- Job: seal a vacuum slit valve's gate against its seat, as one closed loop.
- Gate: aluminium, 406 mm long, 10.5 mm thick. Heights are from its lower edge. One half of the thickness ends in a land at 47 mm, the other in a land at 11 mm. From ±171 to ±189 mm both slope at 45° to 29 mm, and run level to the ends. The lands' corners are rounded to a 10 mm radius.
- A groove 2 mm wide and 1.5 mm deep runs in each land, 2.8 mm from the gate's mid-plane.
- Seat: follows the lands. A metal stop halts the gate with 3.15 mm between seat and straight lands.
- Motion: straight, along the gate's height. 780 N is available for the whole loop.
- Plastic strips stand 10.9 mm apart beside the gate's faces.
- Holds 1.2 bar either way, leaking under 1e-9 mbar l/s.
- 1e-9 mbar, 150 °C bake, one million closings.
- 400 a year.

With two runs of about 409 mm and two end turns of 9 mm, the loop is 835 mm long. It gets only 780 / 835 = 0.93 N/mm, so the rubber must be slim and soft.

- **Material and process:** FKM of 60 Shore A, which bears the bake, compression moulded onto the gate. At the ends the loop turns from one half to the other on a 2.8 mm radius, too tight for a loose cord in a groove.
- **Ridge:** 3.5 mm high, so the 3.15 mm gap squeezes it by 0.35 mm, or 10%. That 0.93 N/mm achieves this is an estimate, to be tested.
- **Section:** a crown of 0.7 mm radius gives a narrow contact. Flanks at 20° widen it to a 3.5 mm foot, and let the mould draw off along the stroke, with no parting line across the ridge.
- **Hold:** a 1 mm skin covers both lands across their width, and rubber fills the grooves. Their walls are straight and cannot hold it alone, so the aluminium is primed and the rubber bonds to it as it cures. All of it stays within the gate's thickness, clear of the strips.

The part in build123d (millimetres):

```python
"""Gate seal."""

import math
from build123d import *

SLOT_H, SEAT_LAND = 32, 2  # the valve body's slot, a special size below the 50 of SEMI E21.1, and the metal between it and each seat
STROKE = SLOT_H + 2 * SEAT_LAND  # gate travel
SHAFT_X = 66
CLEAR = {3: 3.4, 4: 4.5, 5: 5.5, 6: 6.6}  # clearance holes
SIDES = (1, -1)
SHAFTS = [(s * SHAFT_X, 0) for s in SIDES]
GATE_L = 406
GATE_T = 10.5
GATE_MID, GATE_RISE = 29, STROKE / 2  # ends at half height; tip and shoulder lie this far above and below
RUN_X, END_X, SLOPE_R = 171, 189, 10  # the seal's loop goes round the slot
SKIN, BEAD_Z = 1, 2.8
BEAD_H, CROWN_R, BEAD_FLANK = 3.5, 0.7, 20  # a slim ridge of FKM 60 Shore A, which gives 0.35 under 0.9 N/mm
KEY_W, KEY_H = 2, 1.5  # groove under the ridge, into which the rubber is bonded
TAB_W, TAB_L, TAB_T, TAB_R, TAB_LEAD = 14, 12, 6, 3.5, 2
RAMP = math.tan(math.radians(30))  # of the tabs' lead-ins and countersinks
CLAMP_AT = 6
NECK_WAY_W = 6.6
NECK_WAY_H = 2.3
CONE_D = 7.8
CUT = Mode.SUBTRACT


def taper(d0, z0, d1, z1, mode=Mode.ADD):
    with Locations((0, 0, (z0 + z1) / 2)):
        Cone(d0 / 2, d1 / 2, z1 - z0, mode=mode)


def symmetric(half):
    """An outline that is symmetric about y, from the corners (x, y, radius) of its right half in rising order."""
    corners = half + [(-x, y, r) for x, y, r in reversed(half)]
    with BuildSketch() as outline:
        Polygon(*[c[:2] for c in corners], align=None)
        for x, y, r in corners:
            if r:
                fillet(outline.vertices().sort_by_distance((x, y))[0], r)
    return outline.sketch


def gate_outline(rise):
    """The gate up to the land of the seal's run on the tip (+) or on the shoulder (-)."""
    return symmetric([(GATE_L / 2, 0, 0), (GATE_L / 2, GATE_MID, 0), (END_X, GATE_MID, SLOPE_R), (RUN_X, GATE_MID + rise, SLOPE_R)])


def gate_land(rise):
    return Wire(gate_outline(rise).edges().filter_by(lambda e: e.bounding_box().min.Y > 1))


def gate_blank():
    """The blade with its two slotted tabs."""
    with BuildSketch() as blank:
        add(gate_outline(GATE_RISE))
        with Locations(*SHAFTS):
            Rectangle(TAB_W, 2 * TAB_L)
        fillet(blank.vertices().filter_by(lambda v: v.Y < 1 and abs(v.X) < RUN_X), TAB_R)
        with Locations(*[(x, -TAB_L) for x, _ in SHAFTS]):
            SlotCenterToCenter(2 * (TAB_L - CLAMP_AT), CLEAR[4], rotation=90, mode=CUT)
    return blank.sketch


def key_floor(rise):
    return gate_outline(rise).moved(Pos(Y=-KEY_H))


def make_gate():
    with BuildPart() as gate:
        with BuildSketch():
            add(gate_blank())
            add(gate_outline(GATE_RISE), mode=CUT)
        extrude(amount=TAB_T / 2, both=True)
        with BuildSketch(Plane.ZY):
            add(symmetric([(TAB_T / 2 - TAB_LEAD * RAMP, -TAB_L, 0), (TAB_T / 2 + (TAB_L - TAB_LEAD) * RAMP, 0, 0)]))
        extrude(amount=GATE_L / 2, both=True, mode=Mode.INTERSECT)
        for side in SIDES:
            rise = -side * GATE_RISE
            extrude(gate_outline(rise), GATE_T / 2, dir=(0, 0, side))
            with BuildSketch(Plane.XY.offset(side * BEAD_Z)):
                add(gate_outline(rise))
                add(key_floor(rise), mode=CUT)
            extrude(amount=KEY_W / 2, both=True, mode=CUT)
        with BuildSketch(Plane.XY.offset(TAB_T / 2)):
            with Locations(*[(x, -TAB_L) for x, _ in SHAFTS]):
                SlotCenterToCenter(2 * (TAB_L - CLAMP_AT), NECK_WAY_W, rotation=90)
        extrude(amount=-NECK_WAY_H, mode=CUT)
        with Locations(*[Location((x, -CLAMP_AT, -TAB_T / 2), (180, 0, 0)) for x, _ in SHAFTS]):
            taper(0, -CONE_D / 2 * RAMP, CONE_D, 0, CUT)
    return gate.part


def bead_section(place):
    """The ridge, with its foot on the land and its crown toward -x."""
    flank = math.radians(BEAD_FLANK)
    x, y = BEAD_H - CROWN_R * (1 - math.sin(flank)), CROWN_R * math.cos(flank)
    foot = y + x * math.tan(flank)
    with BuildSketch(place) as section:
        with BuildLine():
            Polyline((-x, y), (0, foot), (0, -foot), (-x, -y))
            ThreePointArc((-x, -y), (-BEAD_H, 0), (-x, y))
        make_face()
    return section.sketch


def seal_form():
    """The seal before the gate is taken out of it: a skin on both lands, and one bead that turns at the ends."""
    turn_x = GATE_L / 2 - GATE_T / 2
    with BuildPart() as form:
        for side in SIDES:
            rise = -side * GATE_RISE
            with BuildSketch():
                offset(gate_outline(rise), SKIN, kind=Kind.INTERSECTION)
                Rectangle(GATE_L, 2 * GATE_MID, align=(Align.CENTER, Align.MIN), mode=Mode.INTERSECT)
            extrude(amount=GATE_T / 2, dir=(0, 0, side))
        for side in SIDES:
            land = gate_land(-side * GATE_RISE)
            short = GATE_T / 2 / land.length
            path = land.trim(short, 1 - short).moved(Pos(Z=side * BEAD_Z))
            sweep(bead_section(Plane(path @ 0, x_dir=(0, -1, 0), z_dir=path % 0)), path)
        for side in SIDES:
            start = Plane((side * turn_x, GATE_MID, BEAD_Z), x_dir=(0, -1, 0), z_dir=(1, 0, 0))
            revolve(bead_section(start), Axis((side * turn_x, 0, 0), (0, side, 0)), 180)
    return form.part


with BuildPart() as seal:
    add(seal_form())
    add(make_gate(), mode=CUT)

result = seal.part
```
